Covers the live jaws of a 600 V meter socket, guides the meter's blades and holds a small neutral jaw. Datum: meter's centre; heights from the box's rear face.
- Blades: 19 × 2.4, upright, at x ±36.5 and −11.1, y ±36.5. Jaws are 23.9 wide inside; their tips reach 106.3.
- Neutral blade: (11.1, −36.5), tip at 84. Its jaw is a strap 10 wide with an M5 screw at y −13 and an M5 nut at y 6.3. The next pole's clip reaches x 3.7.
- Base: posts at (±23.7, −10.8), height 96; walls at x ±23.7, height 90.
- Supports: tabs 12.6 wide at height 98, 4.8 tapping screws at (±67.5, 0).
- Lug screws: M16 at (0, ±80.5), up to 107.3 high.
- Between poles: 9.5 through air, 12.7 over surfaces.
- The worker must see the jaws.
- 20,000 a year.

Clear, flame-retardant polycarbonate lets the worker see the jaws through an insulating cover. Injection moulding forms the slots, the well and the nut trap in one shot, with 0.6 to 1° of draft on the deep walls.

The 2 mm panel has its underside at 106.5, just 0.2 mm over the jaw tips. Slots funnelled at 45° steer the 19 mm blades in between the jaws' sides. The two middle slots are 21 mm long. The four outer ones run out through the wings' edges at y ±42 after 16 mm, and about 11 mm of each outer jaw stays bare beyond them. The lugs are bare too, so the shield does not make a live socket safe to touch. Two troughs drop to height 98, where the floor rests on the base's posts and takes the supports' tabs.

The neutral jaw sits in a well with its floor at height 83, just below the blade's tip. The well's wall is 1.6 mm thick and clears the next pole's clip by 0.3 mm; a 2 mm wall would touch it. A cup underneath hides the strap screw's head from that pole, and a hexagonal pocket keeps the M5 nut from turning.

Walls reach down to the base's own at height 90 to continue the barrier between poles. The panel's ends are notched, because a raised M16 screw would otherwise foul them by 1 mm.

CAD program (CadQuery, mm):

```python
"""Shield."""

import math

import cadquery as cq

SIDES = (-1, 1)
ROW = 36.5
INNER = 11.1  # middle pole to the left, seventh jaw to the right
POLES = [(-ROW, -1), (-INNER, 1), (ROW, 1)]  # x, and the way it faces
TAB_SCREW = 67.5
TAB_BOSS = 13
DRAFT = 1
BARRIER_X = 23.7
BARRIER_TOP = 90
POST_SCREWS = [(s * BARRIER_X, -10.8) for s in SIDES]
SHIELD_T, SHIELD_TOP, TROUGH_Z = 2, 108.5, 98  # heights
PANEL, WINGS, TROUGH_X, TROUGH_W = (51, 147), (132, 84), (18, 73), 28.6
SLOT_L, SLOT_LEAD = 21, 1.4  # the slots steer the meter's blades in between the jaws' wings
GATE_AT = (-12.5, 0)
CUP_H, CUP_FLOOR = 10, 2.2
STRAP_W = 10
STRAP_SCREW_Y = -13
TERMINAL_Y = 6.3
M5_FLATS, M5_NUT = 8, 4.7  # ISO 4032 nut under the strap's terminal
WELL_Y, WELL_L, WELL_Z = -37, 26.5, 83  # the neutral blade's tip reaches 84


def drafted(points, width, length, depth, taper=0, radius=0):
    """Blocks at the points of a workplane, narrowing along its normal."""

    def outline(inset):
        sketch = cq.Sketch().rect(width - 2 * inset, length - 2 * inset)
        return sketch.vertices().fillet(radius - inset) if radius else sketch

    end = outline(depth * math.tan(math.radians(taper)))
    block = cq.Workplane().placeSketch(outline(0), end.moved(cq.Location((0, 0, depth)))).loft().val()
    return points.eachpoint(lambda loc: block.moved(loc), True)


def cone(x, y, z, bottom, top, height):
    """Cone that hangs down from z."""
    return cq.Workplane(obj=cq.Solid.makeCone(bottom, top, height, cq.Vector(x, y, z - height)))


under, trough_l = SHIELD_TOP - SHIELD_T, TROUGH_X[1] - TROUGH_X[0] + 10
top, inside = [
    cq.Workplane(cq.Plane((0, 0, z), (1, 0, 0), (0, 0, -1))) for z in (SHIELD_TOP, under)
]  # these look toward the wall

shield = (
    cq.Workplane(origin=(0, 0, under))
    .box(*PANEL, SHIELD_T, centered=(True, True, False))
    .union(drafted(top.pushPoints([(0, 0)]), *WINGS, SHIELD_T, radius=10))
    .union(drafted(top.rarray(2 * (ROW + 9), WINGS[1], 2, 2), 6, 8, SHIELD_T, radius=1.5))
)

# barriers that stand on those of the base
barriers = inside.rarray(PANEL[0] - SHIELD_T, PANEL[1] / 2 + 15, 2, 2)
shield = shield.union(
    drafted(barriers, SHIELD_T, PANEL[1] / 2 - 15, under - BARRIER_TOP, DRAFT * 0.6)
)

# skirts and ribs
for spacing, size in (
    ((WINGS[0] - SHIELD_T, 46), (SHIELD_T, 18)),
    ((2 * ROW, 33), (1.5, 4)),
    ((2 * (ROW + 4), 37), (34, 1.4)),
):
    shield = shield.union(drafted(inside.rarray(*spacing, 2, 2), *size, under - TROUGH_Z, DRAFT))

# troughs across the wings
troughs = top.pushPoints([(s * (TROUGH_X[0] + trough_l / 2), 0) for s in SIDES])
shield = shield.union(
    drafted(
        troughs,
        trough_l + 2 * SHIELD_T,
        TROUGH_W + 2 * SHIELD_T,
        SHIELD_TOP - TROUGH_Z + SHIELD_T,
        DRAFT,
        1 + SHIELD_T,
    )
).cut(drafted(troughs, trough_l, TROUGH_W, SHIELD_TOP - TROUGH_Z, DRAFT, 1))

# opens their outer ends
shield = shield.intersect(
    drafted(
        top.pushPoints([(0, 0)]), 2 * TROUGH_X[1], 2 * PANEL[1], SHIELD_TOP - BARRIER_TOP, DRAFT
    )
)

# well that parts the seventh jaw from the middle pole
well, wall = top.pushPoints([(INNER, -WELL_Y)]), 1.6
shield = shield.union(
    drafted(
        well,
        STRAP_W + 1 + 2 * wall,
        WELL_L + 2 * wall,
        SHIELD_TOP - WELL_Z + wall,
        DRAFT * 0.6,
        0.4 + wall,
    )
).cut(drafted(well, STRAP_W + 1, WELL_L, SHIELD_TOP - WELL_Z, DRAFT * 0.6, 0.4))

# bosses for the supports' screws
for s in SIDES:
    shield = shield.union(cone(s * TAB_SCREW, 0, TROUGH_Z, 4.6, 4.8, TAB_BOSS))
    shield = shield.cut(cone(s * TAB_SCREW, 0, TROUGH_Z, 1.9, 2.05, TAB_BOSS))

# dimple under the gate
shield = shield.union(cone(*GATE_AT, under, 3, 3.6, 0.6))

# cup that hides the strap screw's head from the middle pole
shield = shield.union(cone(INNER, STRAP_SCREW_Y, under, 6.4, 6.5, CUP_H)).cut(
    cone(INNER, STRAP_SCREW_Y, under - CUP_FLOOR, 5.1, 5, CUP_H - CUP_FLOOR)
)

# trap for the terminal's nut
nut_flats, nut_depth = M5_FLATS + 0.4, M5_NUT + 0.3
nut = (
    cq.Workplane(cq.Plane((INNER, TERMINAL_Y, SHIELD_TOP), (1, 0, 0), (0, 0, -1)))
    .polygon(6, nut_flats, circumscribed=True)
    .workplane(offset=nut_depth)
    .polygon(6, nut_flats - 2 * nut_depth * math.tan(math.radians(DRAFT * 0.6)), circumscribed=True)
    .loft()
)
shield = shield.union(cone(INNER, TERMINAL_Y, under, 6.2, 6.3, M5_NUT)).cut(nut)

for points, radius in (
    ([(INNER, y) for y in (STRAP_SCREW_Y, TERMINAL_Y)], 3.1),
    (POST_SCREWS, 1.95),
    ([(s * ROW, 0) for s in SIDES], 5.25),
):
    shield = shield.cut(cq.Workplane().pushPoints(points).circle(radius).extrude(2 * SHIELD_TOP))

# blade slots, funnelled
for lead, depth, taper in ((SLOT_LEAD, SLOT_LEAD, 45), (0, SHIELD_T, 0)):
    for x, way in POLES:
        width = 9.8 if abs(x) == ROW else 5.6
        slots = top.pushPoints([(x + way * (width / 2 - 2.9), s * ROW) for s in SIDES])
        shield = shield.cut(
            drafted(slots, width + 2 * lead, SLOT_L + 2 * lead, depth, taper, 0.6 + lead)
        )

# sight window, room at the middle lugs
shield = shield.cut(drafted(top.pushPoints([(-5.5, -10.5)]), 19, 16, SHIELD_T, radius=1)).cut(
    drafted(top.pushPoints([(0, s * PANEL[1] / 2) for s in SIDES]), 23, 13, SHIELD_T, radius=3)
)

result = shield
```
